Join a robot hand to its forearm and hold its drive. X runs to the thumb, Y to the palm, Z up from the forearm's face.

- Forearm: four M3 screws from below on a 14 mm circle, centred at X -7.75, Y 31, round a 6 mm pilot.
- Servo: shaft along X at Y 19, Z 29. Lugs seat at X 9.75, M3 holes at Y 5 and 53, Z 24 and 34. The 40.5 x 20 case passes through from Y 8.75.
- Idler bush: M3 screw on the shaft's line, seat at X -25.25.
- Palm frame: face at Y 8.4, M2 at X -18.25 and 15.25, Z 46.9 and 51.1. Its saddle rests on the servo's case at Z 39, X 12.5 to 18.5, and takes the thumb's pull.
- A crossbar sweeps round the shaft, 21 to 28 mm from it at the right wall, from straight behind to 60° down.

Loads: servo 1.2 N m, 30 N backwards at X 2.8, Z 63, thumb blocked at half stroke 95 N down on the palm frame at X 28 and as much up on the crossbar. Tie down the servo's lead. 600 a year.

Two parallel walls for servo and idler and a floor for the forearm make a U. I fold it from laser-cut 5052, 1.5 mm thick.

The 30 N push gives about 1.86 N m at the foot. Shared evenly, each half of the 19 mm wide foot takes 0.93: 3 x 930 / (19 x 1.5²) = 65 MPa of shear, against some 110. A push off centre loads one half more and must be tested. This one stands 10.5 mm right of the foot's middle: by lever alone the right half takes 27.3 / 33.5 of it, 1.52 N m, which makes 107 MPa and leaves next to nothing. The foot starts at Y 21.5, beyond the crossbar's reach.

M3 would get only three turns in this sheet, so five 4.2 mm holes take clinch nuts. The right wall has a window for the servo's case with 0.5 mm of play.

Both walls end in tabs for the palm frame. A round-ended relief separates the right wall from its tab. I expect a blocked thumb to make it yield slightly there once. Two small slots in the left wall take the lead's tie.

CAD program (build123d, mm):

```python
"""Wrist bracket. A U: its foot is the wrist flange, one wall holds the servo and the other the idler."""

from build123d import *

THIN = 1.2
THICK = 1.5
TAPPED = 2
CORNER = 0.8
BEND_SLOT = 1.5  # width of a slot across a bend; this part has none
CLEAR = {2: 2.2, 3: 3.2}
ACROSS_BENDS = 2.4  # clearance for M2 where bends lie between the holes
DEEP_FRONT = 4  # this, twice THIN and TAPPED add up to the palm frame's face
DEEP_IN = DEEP_FRONT + THIN
DEEP_OUT = DEEP_IN + THIN
PALM_BACK = DEEP_OUT + TAPPED
PALM_BOTTOM = 43
BAR_WIDTH = 58.5
AXIS_Y, AXIS_Z = 19, 29
SERVO_LENGTH, SERVO_WIDTH, SERVO_NOSE = 40.5, 20, 10.25
SPLINE_TOP = 16.5
SERVO_MID = SERVO_LENGTH / 2 - SERVO_NOSE
LUG_COLUMNS, LUG_ROWS = (SERVO_MID - 24, SERVO_MID + 24), (-5, 5)
LUG_HOLES = [(x, y) for x in LUG_COLUMNS for y in LUG_ROWS]
SPLINE_LENGTH = 3.5
GROMMET = (1.5, 4.2, 2.6)
HORN_HEIGHT = 5
HORN_CIRCLE = 14
HORN_HOLES = [tuple(spot.position)[:2] for spot in PolarLocations(HORN_CIRCLE / 2, 4, 45)]
ARM_IN = BAR_WIDTH / 2 - THICK
LUG_SEAT = ARM_IN - HORN_HEIGHT + SPLINE_LENGTH - SPLINE_TOP
IDLER_WALL = -25.25
CLINCH_HOLE = 4.2
FOOT, PILOT = (21.5, 40.5), 6
WRIST_TAB, WRIST_TAB_LENGTH = (PALM_BOTTOM + 1, 54), 7
WRIST_SCREW_OUT, WRIST_SCREW_HEIGHTS = 4, (46.9, 51.1)
WALL_EDGE = PALM_BACK + 2 * THICK  # where the tabs bend off the walls
LUG_WALL_REAR = [(FOOT[1], 14.5), (52, 16.5), (56.5, 20.5), (56.5, 37.5), (52, 41.8), (22, 42.7), (13.5, WRIST_TAB[1])]
RELIEF_END, RELIEF = 13, (42.3, 45.5)  # a round-ended relief under the lug wall's tab, which runs on past the bend
LUG_WALL_FRONT = [(RELIEF_END, RELIEF[1]), (RELIEF_END, RELIEF[0]), (5.5, RELIEF[0]), (1.2, 37), (1.2, 20.5), (6, 13.8), (17, 9), (FOOT[0], 5)]
LUG_WINDOW_AT, LUG_WINDOW = (32, 10.3), (11, 8.5)
IDLER_WALL_REAR = [(FOOT[1], 5), (25, 32), (18.5, 43), (14, WRIST_TAB[1])]
IDLER_WALL_FRONT = [(WALL_EDGE, 28), (FOOT[0], 6)]
IDLER_WINDOW_AT, IDLER_WINDOW, IDLER_WINDOW_SLOPE = (26, 15.3), (20, 10), 120
SERVO_PLAY = 0.5
LEAD_TIE_AT = (15.8, 36.8)
TIE_SLOT, TIE_BRIDGE = (3, 1.5), 4.2
TO_PALM = Rot(-90, 0, 0)
WRIST_TAB_ROOTS = (IDLER_WALL + 2 * THICK, LUG_SEAT + THICK)
WRIST_SEATS = [Pos(root + WRIST_SCREW_OUT, PALM_BACK + THICK, z) * TO_PALM for root in WRIST_TAB_ROOTS for z in WRIST_SCREW_HEIGHTS]
WRIST_CENTRE = ((IDLER_WALL + LUG_SEAT) / 2, sum(FOOT) / 2)


def on_axis(x):
    """A place on the servo's axis: Z along the shaft, X along the servo's case."""
    return Plane.YZ.offset(x).location * Pos(AXIS_Y, AXIS_Z)


def outline(plane, *runs, radius=CORNER):
    """A flat face of a sheet piece. Its free edges are runs of points with rounded corners; bends lie between the runs."""
    with BuildSketch(plane) as face:
        with BuildLine():
            for run, following in zip(runs, runs[1:] + runs[:1]):
                FilletPolyline(*run, radius=radius)
                Line(run[-1], following[0])
        make_face()
    return face.sketch


def bend(plane, start, end, thickness, angle=90, slots=()):
    """Adds a bend to the edge start-end of a face that lies left of it. The plane is the bend's outside, and the metal lies on the
    side that the sign of thickness gives. Slots cross it at the heights given. Returns the plane as the bend carries it round."""
    first, last = plane.from_local_coords(start), plane.from_local_coords(end)
    inward, along = plane.z_dir * thickness, (last - first).normalized()
    axis = Axis(first + inward * 2, (first - last) * thickness)
    breaks = sorted((z - first.Z) / along.Z + side * BEND_SLOT / 2 for z in slots for side in (-1, 1))
    ends = [first, *(first + along * distance for distance in breaks), last]
    for a, b in zip(ends[::2], ends[1::2]):
        revolve(Face(Wire.make_polygon([a, b, b + inward, a + inward])), axis, angle)
    origin = axis.position + (plane.origin - axis.position).rotate(axis, angle)
    return Plane(origin, plane.x_dir.rotate(axis, angle), plane.z_dir.rotate(axis, angle))


(front, rear), (low, high) = FOOT, WRIST_TAB
left, right, root = IDLER_WALL + 2 * THICK, LUG_SEAT - 2 * THICK, 2 * THICK
walls = (Plane.YZ.offset(IDLER_WALL), Plane.YZ.offset(LUG_SEAT - THICK))
shapes = ((IDLER_WALL_REAR, IDLER_WALL_FRONT, low), (LUG_WALL_REAR, LUG_WALL_FRONT, RELIEF[1]))
with BuildPart() as bracket:
    with BuildSketch():
        with Locations(WRIST_CENTRE):
            Rectangle(right - left, rear - front)
            Circle(PILOT / 2, mode=Mode.SUBTRACT)
            with Locations(*HORN_HOLES):  # mates with a standard servo U-bracket, whose four M3 screws go into clinch nuts
                Circle(CLINCH_HOLE / 2, mode=Mode.SUBTRACT)
    extrude(amount=THICK)
    bend(Plane.XY, (right, front), (right, rear), THICK)
    bend(Plane.XY, (left, rear), (left, front), THICK)
    for wall, (back_edge, front_edge, start), x in zip(walls, shapes, WRIST_TAB_ROOTS):
        extrude(outline(wall, [(rear, root), *back_edge, (WALL_EDGE, high)], [(WALL_EDGE, start), *front_edge, (front, root)], radius=1.5), THICK, dir=(1, 0, 0))
        bend(wall, (WALL_EDGE, high), (WALL_EDGE, start), THICK)
        end = x + WRIST_TAB_LENGTH
        extrude(outline(Plane.XZ.offset(-PALM_BACK), [(x, low), (end, low), (end, high), (x, high)], radius=1.5), THICK, dir=(0, 1, 0))
    with Locations(*WRIST_SEATS):
        Hole(ACROSS_BENDS / 2, THICK)
    with BuildSketch(Plane(on_axis(LUG_SEAT))):
        with Locations((SERVO_MID, 0)):
            RectangleRounded(SERVO_LENGTH + SERVO_PLAY, SERVO_WIDTH + SERVO_PLAY, 1.4)
        with Locations((-SERVO_NOSE, 0)):  # lets the lead's grommet through
            RectangleRounded(2 * GROMMET[0] + SERVO_PLAY, GROMMET[1] + SERVO_PLAY, CORNER)
        with Locations(*LUG_HOLES):
            Circle(CLEAR[3] / 2)
        with Locations((LUG_WINDOW_AT[0] - AXIS_Y, LUG_WINDOW_AT[1] - AXIS_Z)):
            SlotOverall(*LUG_WINDOW)
    extrude(amount=-THICK, mode=Mode.SUBTRACT)
    with BuildSketch(walls[0]):
        with Locations((AXIS_Y, AXIS_Z)):
            Circle(CLINCH_HOLE / 2)
        with Locations(IDLER_WINDOW_AT):
            SlotOverall(*IDLER_WINDOW, rotation=IDLER_WINDOW_SLOPE)
        with Locations(LEAD_TIE_AT):
            with GridLocations(1, TIE_BRIDGE + TIE_SLOT[1], 1, 2):
                RectangleRounded(*TIE_SLOT, 0.3)
    extrude(amount=THICK, mode=Mode.SUBTRACT)

result = bracket.part
```
